- One of two rods under a wafer cassette in a spinning rotor. The cassette slides along them by hand and rests on them. 160 rods a year.
- Datum: front face of the rotor's back plate. The plate is 8 thick, of 316L, and another plate lies flat against its rear. A ring of 316L, 8 thick, starts 156 in front of the datum and cradles the rod from outside.
- The rod's centre runs 93.6 from the spin axis. The cassette's 45-degree slope touches it 84.6 from that axis.
- At the working speed of 1,800 rpm the loaded cassette presses outward with about 700 N, spread along the rod. The drive could reach 3,000 rpm.
- Sprayed with deionised water and dried at up to 100 °C; must not shed ions.
- Nothing may stand more than 50 in front of the ring.

Most of the load is the rod's own. At 18 mm diameter it pulls with about 1,050 N over the 156 mm span at 1,800 rpm. With the cassette's 700 N, and taken as simply supported, that gives 1,750 x 156 / 8 = 34,000 N mm, about 60 MPa. At 3,000 rpm it would be about 165 MPa, close to the yield of annealed 316L, so that speed is no working speed.

I turn it from bright 316L bar, which welds to plate and ring and can be electropolished. The bar's own surface is the running face.

The rod ends flush with the back plate's rear, so the next plate lies flat. In front it passes the ring and ends in a 10 mm nose that tapers from 18 to 8 mm and guides the cassette on. It is 182 mm long.

CAD program (OpenSCAD, mm):

```openscad
// Support rod.

$fn = 96;

ROD_L = 156;
ROTOR_T = 8;
SUPPORT_D = 18;
ROD_NOSE = [5, 10];

r = SUPPORT_D / 2;
front = ROD_L + ROTOR_T;

// bright bar, h9
rotate_extrude()
    polygon([
        [0, -ROTOR_T],
        [r - 1.5, -ROTOR_T],
        [r, 1.5 - ROTOR_T],
        [r, front],
        [r - ROD_NOSE[0], front + ROD_NOSE[1]],
        [0, front + ROD_NOSE[1]]
    ]);
```
